- Keeps one fold of a rubber bellows round when vacuum acts on it while it is held open.
- Datum: the fold's axis and middle plane. The ring sits in the fold's crest, a vee inside the rubber with flanks at 27° to the middle plane and a 0.7 mm radius at the bottom, where it is 45.8 mm across. In the top fold, the upper side is a level seat 0.7 mm above the middle plane.
- The ring goes in through rubber throats 32 mm across (100 mm girth), which can be pinched to a slot but shouldn't be stretched.
- The folds close flat on the ring, so its thickness costs lifting travel: 2 mm at most.
- Leave 30 mm clear in the middle.
- Vacuum 0.6 bar, folds 10 mm apart, -20 to 90 °C.
- Four per bellows, 80,000 a year.

Vacuum on one 10 mm fold squeezes the ring with 0.06 MPa × 10 mm × 20.7 mm = 12 N of hoop force. A thin flat ring fails by warping out of its plane, so thickness counts most, yet every tenth of it is lost from the travel. A section 5 mm wide and 1.4 mm thick is the compromise. I estimate that it buckles at 0.95 bar at 90 °C, still to be tested. At 1 mm thick it would keep 36 % of that, less than the 0.6 bar applied.

The outside is 46.4 mm, so it stretches the crest by 0.6 mm and centres itself. Both edges are fully rounded at 0.7 mm, which matches the crest and spares the rubber. On edge its girth is 2 × (46.4 + 1.4) = 96 mm, so it slips through a pinched throat.

Glass-filled PA6 keeps its stiffness better than plain PA6 when hot. The ring is injection moulded and parts in its middle plane.

The part in CadQuery (millimetres):

```python
"""Stiffening ring."""

import cadquery as cq

STIFFENER_D = 46.4  # it stretches its crest by 0.6, and so centres itself in the vee
STIFFENER_W = 5  # with this height it stays flat at the full vacuum and 90 C
STIFFENER_H = 1.4

result = (
    cq.Workplane("XZ")
    .center((STIFFENER_D - STIFFENER_W) / 2, 0)
    .slot2D(STIFFENER_W, STIFFENER_H)
    .revolve(
        360,
        (-(STIFFENER_D - STIFFENER_W) / 2, 0, 0),
        (-(STIFFENER_D - STIFFENER_W) / 2, 1, 0),
    )
)
```
